- Passes torque from a gearhead's shaft to a wheel's axle that is never quite in line with it. No side load from the wheel may reach the gearhead.
- Datum: the axis of the cross pin in the gearhead's shaft; z toward the wheel, in mm.
- Shaft: 8 across, ending at z 5.5. Pin: 3 across and 16 long. The gearhead's front face is at z -2.5.
- Axle: its flat end is at z 6.3. Two dogs, 3 wide, stand back from it to z 2.6, between diameters 8.6 and 18.
- The surrounding bore is 19.
- 2.3 N m steady and 3.7 N m peak, both directions, up to 135 rpm.
- It can't be greased once the robot is built, and it is fitted by feel on a pin.
- 2,000 a year.

An Oldham ring does this in little length: it slides along the pin one way and along the dogs the other, and takes up the offset. Phosphor bronze can stand such small, slow sliding on steel without regular greasing.

The ring is 18 mm across and 8 mm long, drilled 8.6 mm and parted from bar, with one slot milled across each face at right angles. The bore leaves 0.3 mm round the shaft for the offset. In length there is 0.3 mm to the axle's end and 0.5 mm to the gearhead, so it never pushes on either.

Each slot is 3.06 mm wide and 3.7 mm deep, which still leaves 4.3 mm of bronze behind it. At 3.7 N m each dog presses with 3,700/13.3 = 280 N on about 15 mm², or 19 MPa. The round pin touches along a line, so its wear needs testing.

Lead-ins of 0.3 mm let the ring find pin and dogs by feel, and either face can go first.

CAD program (build123d, mm):

```python
"""Coupling ring. A slot in each face, square to the other; it goes in either way round.

Here z = 0 is the face toward the gearhead, which lies at z -2 from the pin's axis.
"""

from build123d import *

PIN_D = 3
COUPLING_D = 18
COUPLING_BORE = 8.6
COUPLING_L = 8
COUPLING_SLOT_W, COUPLING_SLOT_H, COUPLING_LEAD_IN = PIN_D + 0.06, 3.7, 0.3


def ring(outside, bore, height):
    with BuildPart() as part:
        with BuildSketch():
            Circle(outside / 2)
            Circle(bore / 2, mode=Mode.SUBTRACT)
        extrude(amount=height)
    return part.part


half, c = COUPLING_SLOT_W / 2, COUPLING_LEAD_IN
with BuildPart() as coupling:
    add(ring(COUPLING_D, COUPLING_BORE, COUPLING_L))
    for across in (Plane.YZ, Plane((0, 0, COUPLING_L), x_dir=(1, 0, 0), z_dir=(0, 1, 0))):
        with BuildSketch(across):
            Polygon((half + c, 0), (half, c), (half, COUPLING_SLOT_H), (-half, COUPLING_SLOT_H), (-half, c), (-half - c, 0), align=None)
        extrude(amount=COUPLING_D, both=True, mode=Mode.SUBTRACT)

result = coupling.part
```
